Each rotor of a toy quadcopter turns on a slim vertical shaft at up to 5,900 rpm. With z = 0 at the underside of the drive gear, the gear's hub reaches up to z = 4.4 and has a 2.04 mm bore with a flat 0.72 mm off the axis. The gear must stop at that height and be held from below by a DIN 6799 clip, size 1.5. Two bronze bushes with 2.03 mm bores lie at z = 4.8 to 7.4 and 19.1 to 21.7. A plastic sleeve with a 2.06 mm bore starts at z = 21.8 and bottoms on the shaft's end at z = 30.7; it must never slip. The shaft passes 8 mN m and 0.6 N of lift, and crashes strike the blades sideways at z = 41. 400,000 shafts are needed a year, in a product used outdoors.

Crashes size this shaft, not flight. One newton sideways at the blades bends it with 19 N mm at the upper bush, which is 25 MPa in a 2 mm section. So it is 2 mm thick and made of 420 stainless steel, which can be hardened and resists damp.

The blank is 2.1 mm wire, 32 mm long, pointed and knurled at the tip in a heading machine, which suits 400,000 a year. The top 8 mm keep that size and bite into the sleeve. The rest is ground to 2 mm after hardening and runs in the bushes with 0.03 mm clearance.

A flat 0.7 mm off the axis runs from the tail to z = 4.4 and drives the gear. Its square end is also the gear's stop. A groove 0.5 mm wide, just under z = 0, takes the clip. The tail stands out only 1.3 mm.

The model, in CadQuery:

```python
"""Rotor shaft."""

import cadquery as cq

GEAR_HUB_L = 4.4
SHAFT_D, SHAFT_L, SHAFT_TAIL = 2, 32, 1.3  # the tail stands out under the gear
SHAFT_FLAT = 0.7
SHAFT_TIP_D, SHAFT_TIP_L = 2.1, 8
CLIP_GROOVE = 1.5
CLIP_GROOVE_W = 0.5
SHAFT_TOP = SHAFT_L - SHAFT_TAIL  # above the gear's underside


def shaft_profile(journal=SHAFT_D):
    """Radius and height along the rotor shaft; the gear's underside lies at z = 0."""
    tip, r = SHAFT_TIP_D / 2, journal / 2
    step = [(r, SHAFT_TOP - SHAFT_TIP_L), (tip, SHAFT_TOP - SHAFT_TIP_L)] if r < tip else []
    return [
        (0, -SHAFT_TAIL),
        (SHAFT_D / 2 - 0.3, -SHAFT_TAIL),
        (r, r - SHAFT_D / 2 + 0.3 - SHAFT_TAIL),
        *step,
        (tip, SHAFT_TOP - 0.3),
        (tip - 0.2, SHAFT_TOP),
        (0, SHAFT_TOP),
    ]


shaft = cq.Workplane("XZ").polyline(shaft_profile()).close().revolve(360, (0, 0, 0), (0, 1, 0))

groove = cq.Workplane("XY").circle(SHAFT_D).circle(CLIP_GROOVE / 2).extrude(-CLIP_GROOVE_W)

flat = (
    cq.Workplane("XY")
    .box(SHAFT_D - SHAFT_FLAT, 2 * SHAFT_D, GEAR_HUB_L + SHAFT_TAIL, centered=(False, True, False))
    .translate((SHAFT_FLAT, 0, -SHAFT_TAIL))
)

result = shaft.cut(groove).cut(flat)
```
